To open our autoclave, the user hooks their fingers into a slot in the free edge of the door's cover and pulls, with up to 30 N. Behind the slot are a warm steel beam and open door space. We want a lining there that stops fingers and cleaning ethanol from getting in. It is needed 300 times a year.

The cover is formed ABS, 3 mm thick. On the inner face of its edge wall the slot is about 91 mm high and 22 mm wide, front to back. Take its centre as datum. The piece goes on that face from inside.

Front to back there is little room: 15 mm from the centre toward the beam and 15 mm toward the cover's front. That already allows for the wall's 2° of draft. Upward and downward nothing is in the way, and it may reach 30 mm into the door.

What is wanted is a closed box behind a slot, open only to the fingers. I print it in ABS, the cover's own plastic, so it can be glued on well. A mould for 300 small cups a year would not pay. It is printed with its floor down and needs no support.

The inside is 96 x 22 mm and 22 mm deep. With the cover's 3 mm wall, fingertips reach in 25 mm. It is longer than the slot, so the cup's ends stay hidden behind the edge.

Front to back only 30 mm is free. The long walls are therefore 2.4 mm, which makes the cup 26.8 mm wide. The ends have space, so they are 7.2 mm thick and give nearly half of the glue area.

If the floor alone held the front wall, a 30 N pull at the mouth would give 30 x 22 / (96 x 2.4² / 6) = 7 MPa across the printed layers, low for ABS.

CAD program (FreeCAD, mm):

```python
"""Grip cup."""

import FreeCAD as App
import Part
from FreeCAD import Vector

GRIP_W = 22
CUP_L, CUP_DEEP, CUP_WALL = 96, 22, 2.4  # closed cup behind that slot


def pad(size, z0, z1, radius):
    """A centred rectangle, extruded from z0 to z1."""
    length, width = size
    box = Part.makeBox(length, width, z1 - z0, Vector(-length / 2, -width / 2, z0))
    corners = [e for e in box.Edges if e.BoundBox.ZLength > 1]
    return box.makeFillet(radius, corners)


outer = pad((CUP_L + 6 * CUP_WALL, GRIP_W + 2 * CUP_WALL), -CUP_DEEP - CUP_WALL, 0, 4)
pocket = pad((CUP_L, GRIP_W), -CUP_DEEP, 0, 2)

result = outer.cut(pocket)
Part.show(result)
```
